The left edge of a biosafety cabinet's sliding window runs in a plastic guide. This part covers the guide, holds it against the casing and finishes the cabinet's front corner.

Heights run up the sloping front from its lower end:

- Casing: its front is flat, but the corner to its outer side is rounded to a radius of 2.4 mm.
- Guide: 23 mm deep, from 3 to 34 mm inward of the casing's outer side.
- Screws: M4, 15 mm inward of that side, at 48, 800 and 1,150 mm. Spacers inside the guide, 23 mm long, take their force.
- Top: a hinge rail begins at 1,413.5 mm.
- Its front carries small brackets for two window switches and a panel catch, between 680 and 980 mm, and is the stop for the hinged control panel.
- It must show the user the correct working height, when the glass's lower edge is at 291 mm. The mark must survive coating and cleaning.
- Wiped with 70% ethanol.
- Needed: 1,000 a year.

Covering a front and a side takes just one fold. I make an angle from 1.2 mm DC01, 1,413 mm long, which leaves 0.5 mm under the hinge rail. It is powder coated after its brackets are welded on.

The side leg is 24.2 mm deep: 23 mm for the guide plus the sheet's thickness. Its edge ends level with the casing's front, but over the rounded corner, so it stays at least 0.3 mm clear and carries nothing. The front lies on the guide and is screwed down on the 23 mm spacers, so it stays parallel to the casing and the guide's slot is not pinched. The front is 34 mm wide and ends level with the guide's inner edge. That gives the brackets a flat seat and the control panel a firm stop.

Three 4.5 mm holes pass the M4 screws.

The working height is marked by a slot 22 mm long and 2 mm high, centred at 291 mm. It is cut right through, because powder would fill a shallow scribed line and a printed one could wear off under ethanol. The laser makes it in the same cut as the holes.

The model, in OpenSCAD:

```openscad
// Left jamb.

$fn = 96;

THIN = 1.2;
THICK = 2;
CLEAR = 4.5;  // M4 clearance holes
WIDTH = 1100;
HEIGHT = 1405;
SLOPE = 7;
HALF = WIDTH / 2;
RISE = HEIGHT / cos(SLOPE);
SILL = 88;
PAD = 3;
OPENING = 200;
PANE_LOW = SILL + PAD + OPENING;
JAMB_W = 34;
GUIDE_H = 23;
GUIDE_L = 1198;
JAMB_Z = GUIDE_H + THIN;
JAMB_SCREW_X = 535;
JAMB_SCREW_Y = [48, 800, GUIDE_L - 48];

length = RISE - THICK - 0.5;

function arc(centre, r, from, to, steps = $fn / 4) =
    [for (i = [0:steps])
        let (a = from + (to - from) * i / steps)
        centre + r * [cos(a), sin(a)]];

// Section of a folded angle: its leg stands on x = 0, its foot runs toward +x at the top.
module section(t, foot, leg) {
    bend = [2 * t, leg - 2 * t];
    polygon(concat(
        [[0, 0]],
        arc(bend, 2 * t, 180, 90),
        [[foot, leg], [foot, leg - t]],
        arc(bend, t, 90, 180),
        [[t, 0]]
    ));
}

// A folded angle along y.
module angle_bar(t, foot, leg, length) {
    translate([0, length, 0])
        rotate([90, 0, 0])
            linear_extrude(length)
                section(t, foot, leg);
}

// Holes through the foot.
module pierce(spots, d, depth = 4) {
    for (spot = spots)
        translate(spot)
            cylinder(d = d, h = 2 * depth, center = true);
}

difference() {
    angle_bar(THIN, JAMB_W, JAMB_Z, length);
    pierce([for (y = JAMB_SCREW_Y) [HALF - JAMB_SCREW_X, y, JAMB_Z]], CLEAR);
    translate([JAMB_W / 2 + 2, PANE_LOW, JAMB_Z])
        cube([JAMB_W - 12, 2, 4 * THIN], center = true);
}
```
